The hull of an underwater crawler has a hatch over its valves and hoses. The hull floods, so this lid need not seal, but it must keep branches and hands out. It is taken off for service.

Datum: the hull's centre line, and the front edge of a fixed strap across the deck.

- The hatch is 236 wide. Flat lands of 4 mm stainless sheet lie beside it, from 118 to 140 either side of the centre line; beyond them the hull slopes away.
- Captive M6 nuts sit flush in the lands at 129 either side, 30 and 185 ahead of the strap.
- The hull's front wall ends 210 ahead of the strap. Hose fittings rise above the deck 7 mm beyond it.
- Someone may lean on the middle with 300 N.
- Sludge, rain and pressure washing.
- 40 a year.

A flat plate does this, laser-cut from 304 sheet so that it needs no paint and suits the stainless hull. There are no folds: the lands support both side edges, and a flat lid stacks and washes clean.

Thickness comes from the leaning load. Between the screw rows, 258 apart, 300 N in the middle gives 300 × 258 / 4 = 19,350 N·mm. A 3 mm plate 213 long has a section modulus of 320 mm³, so the stress is 61 MPa and the sag about 1.2 mm.

The plate is 282 wide and covers the lands. It starts 2 mm from the strap, so it lifts out without catching, and ends 5 mm past the front wall, so no slot opens there and the hose fittings are still cleared by 2 mm. Four 6.6 mm holes give the M6 screws some room for the welded hull's error. Corners are rounded to 3.

The part in CadQuery (millimetres):

```python
"""Front cover.

x runs across from the hull's centre line, y runs forward with the strap's front edge at y = 410, and the underside is z = 0.
"""

import cadquery as cq

SIDES = (-1, 1)  # left, right
CLEAR = {3: 3.4, 4: 4.5, 6: 6.6, 8: 9, 10: 11, 12: 13.5, 16: 17.5}  # ISO 273 medium
COVER_T, COVER_X, DECK_SCREW_X = 3, 141, 129
FRONT_COVER = (412, 625)
FRONT_SCREWS = (440, 595)

y0, y1 = FRONT_COVER

result = (
    cq.Workplane("XY")
    .center(0, (y0 + y1) / 2)
    .rect(2 * COVER_X, y1 - y0)
    .extrude(COVER_T)
    .edges("|Z")
    .fillet(3)
    .cut(
        cq.Workplane("XY")
        .pushPoints([(side * DECK_SCREW_X, y) for side in SIDES for y in FRONT_SCREWS])
        .circle(CLEAR[6] / 2)
        .extrude(COVER_T)
    )
)
```
